Eight times a year we need the piece that carries a robot's shoulder bearings on the end of a 30 mm square steel tube. The tube's centre lies 62 mm below the shoulder's axis, which is our datum.

Outer face: a bearing housing with a 56 mm flange and three M4 screws at 23 mm radius, the first turned 25° backward from the top. Inner face: a potentiometer with two M3 screws at 21 mm radius, 25° to either side of the point opposite that first screw. Two limit switches sit on lines 70° to either side of the first screw. Each has two M2 screws, 36 mm out along its line and 1.75 and 11.25 mm beyond it. A 12 mm shaft passes with an 18.5 mm retaining clip on it.

A 50 N knock at the wrist, 336 mm outward and 517 mm below the axis, is the worst load. The other shoulder has the same pattern, seen from its other face.

All the interfaces are flat and parallel, so a cut plate is enough: 6 mm S235, which welds to the tube and is thick enough to thread.

A disc of 42 mm radius holds the housing, potentiometer and switches. A 44 mm wide tail runs down past the tube and ends 6 mm below it. That leaves 7 mm at each side of the tube for a fillet weld.

The weakest section is the tail at the tube's upper edge, 47 mm below the axis. The knock acts 578 mm from there: 50 × 0.578 = 29 N·m. Over 44 × 6² / 6 = 264 mm³ that is 109 MPa, under half of the steel's yield.

The central hole is 22 mm, so that the shaft's 18.5 mm clip turns freely inside it. All the threads go right through, so the same plate serves the other shoulder with its faces exchanged.

CAD program (CadQuery, mm):

```python
"""Shoulder plate."""

import cadquery as cq

TUBE = 30
BEAM_TOP = 1361
SHOULDER_Z = 1408
SHOULDER_RANGE = (-20, 70)
SHOULDER_PLATE_T = 6
SHOULDER_PLATE_R = 42
SHOULDER_SCREW_R = 23
POT_SCREWS = (21, 25)
SWITCH_SCREWS = [(1.75, 36), (11.25, 36)]
SWITCH_BEYOND = 25

MAST_HIGH = BEAM_TOP - TUBE
MIDWAY = sum(SHOULDER_RANGE) / 2
SWITCH_TURN = (SHOULDER_RANGE[1] - SHOULDER_RANGE[0]) / 2 + SWITCH_BEYOND

tail = SHOULDER_Z - MAST_HIGH + 6
piece = (
    cq.Workplane("XY")
    .center(-tail / 2, 0)
    .rect(tail, TUBE + 14)
    .extrude(SHOULDER_PLATE_T)
    .edges("|Z")
    .fillet(5)
    .union(cq.Workplane("XY").circle(SHOULDER_PLATE_R).extrude(SHOULDER_PLATE_T))
    .cut(cq.Workplane("XY").circle(11).extrude(SHOULDER_PLATE_T))
)

shoulder_holes = (
    cq.Workplane("XY")
    .polarArray(SHOULDER_SCREW_R, -MIDWAY, 360, 3)
    .circle(4 / 2)
    .extrude(SHOULDER_PLATE_T)
)
pot_holes = (
    cq.Workplane("XY")
    .polarArray(POT_SCREWS[0], 180 - POT_SCREWS[1] - MIDWAY, 2 * POT_SCREWS[1], 2)
    .circle(3 / 2)
    .extrude(SHOULDER_PLATE_T)
)
piece = piece.cut(shoulder_holes).cut(pot_holes)

for s in (1, -1):
    switch_holes = (
        cq.Workplane("XY")
        .transformed(rotate=(0, 0, -s * SWITCH_TURN - MIDWAY))
        .pushPoints([(z, -s * y) for y, z in SWITCH_SCREWS])
        .circle(2 / 2)
        .extrude(SHOULDER_PLATE_T)
    )
    piece = piece.cut(switch_holes)

result = piece
```
